- Hangs under a microscope's stage plate and carries its focus drive and mirror block.
- Datum: x and y from the optical axis, y rearward; z 0 at the plate's underside.
- Plate: holes for M4 from above at x −10, 20 and 76, y 45.
- Parts in front seat on the plane y 40: a 9 mm guide rail upright at x 30, M3 at z −9 and −49; a motor bracket, M3 at x 40.5 and 79.5, z −58; a mirror block with M4 threads at x ±10, z −68.
- The objective's carrier, z −41 to −17 in mid-travel, must be stopped 2.5 mm up and down, near x 10.
- The drive finds its zero by running against a stop, with up to 50 N.
- Room: x −24 to 88, y up to 54, down to z −97.
- 100 a year.

All the focus parts seat on one plane, so one flat steel plate carries them: 104 × 91 × 10 mm, milled from S235 flat and blackened. Steel is three times as stiff as aluminium at the same thickness, and here its mass does not move.

With rail, motor bracket and stops on the same piece, the 50 N of a homing run closes within the plate and does not reach the stage above.

The 10 mm thickness serves the top edge. Three M4 threads enter it 10 mm deep at y 45, the middle, with 3 mm of steel on each side. They follow in a jig; every other hole goes straight through from the front.

The stops are two 4 mm pins pressed at x 10, z −12.5 and −45.5. Their flanks then stand 2.5 mm from the carrier above and below. The mirror block is screwed from behind through plain holes, so its front stays free for the optics.

The model, in OpenSCAD:

```openscad
// Column.

$fn = 96;

MGN9_PITCH = 20;
MGN9_SCREW = 3;
BRACKET_T = 8;
BRACKET_HOLES = 39;
BRACKET_SCREW = 3;
FOCUS_TRAVEL = 5;
COLUMN = [-20, 84, -91];
COLUMN_Y = 40;
COLUMN_T = 10;
FOCUS_RAIL = [30, -29];
FOCUS_SCREW = [60, -62];
CARRIER_Z = [-41, -17];
FOLD_AXIS = -68;
FOLD_HOLES = 20;
FOLD_CLEARANCE = 4.5;
PRESS = 0.02;  // a pressed dowel's hole is reamed so much under size
STOP_D = 4;
DRILL_POINT = tan(20);
SIDES = [1, -1];

COLUMN_SCREW = 4;
COLUMN_SCREW_PITCH = 0.7;
COLUMN_SCREW_L = 12;
COLUMN_SCREW_GRIP = 3.5;
COLUMN_SCREW_X = [-10, 20, 76];

eps = 0.01;

FOCUS_STOPS = [
    [10, CARRIER_Z[1] + FOCUS_TRAVEL / 2 + 2],
    [10, CARRIER_Z[0] - FOCUS_TRAVEL / 2 - 2]
];

// Holes through the plate, from front to rear, at spots of x and z.
module through_holes(spots, d) {
    for (p = spots)
        translate([p[0], COLUMN_Y - eps, p[1]])
            rotate([-90, 0, 0])
                cylinder(h = COLUMN_T + 2 * eps, d = d);
}

// A blind tapped hole down from z = 0; it runs on at its core size to the drill's point.
module threaded(d, depth, pitch) {
    core = d - pitch;
    run_out = 2 * pitch;
    rotate_extrude()
        polygon([
            [0, eps],
            [d / 2, eps],
            [d / 2, -depth],
            [core / 2, -depth],
            [core / 2, -depth - run_out],
            [0, -depth - run_out - core / 2 * DRILL_POINT]
        ]);
}

// Blind and a pitch and a half past the screws' tips.
module column_screws() {
    depth = ceil(2 * (COLUMN_SCREW_L - COLUMN_SCREW_GRIP + 1.5 * COLUMN_SCREW_PITCH)) / 2;
    for (x = COLUMN_SCREW_X)
        translate([x, COLUMN_Y + COLUMN_T / 2, 0])
            threaded(COLUMN_SCREW, depth, COLUMN_SCREW_PITCH);
}

module column() {
    difference() {
        translate([COLUMN[0], COLUMN_Y, COLUMN[2]])
            cube([COLUMN[1] - COLUMN[0], COLUMN_T, -COLUMN[2]]);

        // focus rail
        through_holes([for (s = SIDES) FOCUS_RAIL + [0, s * MGN9_PITCH]], MGN9_SCREW);
        // focus drive's bracket
        through_holes([for (s = SIDES) FOCUS_SCREW + [s * BRACKET_HOLES / 2, BRACKET_T / 2]], BRACKET_SCREW);
        // fold
        through_holes([for (s = SIDES) [s * FOLD_HOLES / 2, FOLD_AXIS]], FOLD_CLEARANCE);
        // focus stops
        through_holes(FOCUS_STOPS, STOP_D - PRESS);
        column_screws();
    }
}

column();
```
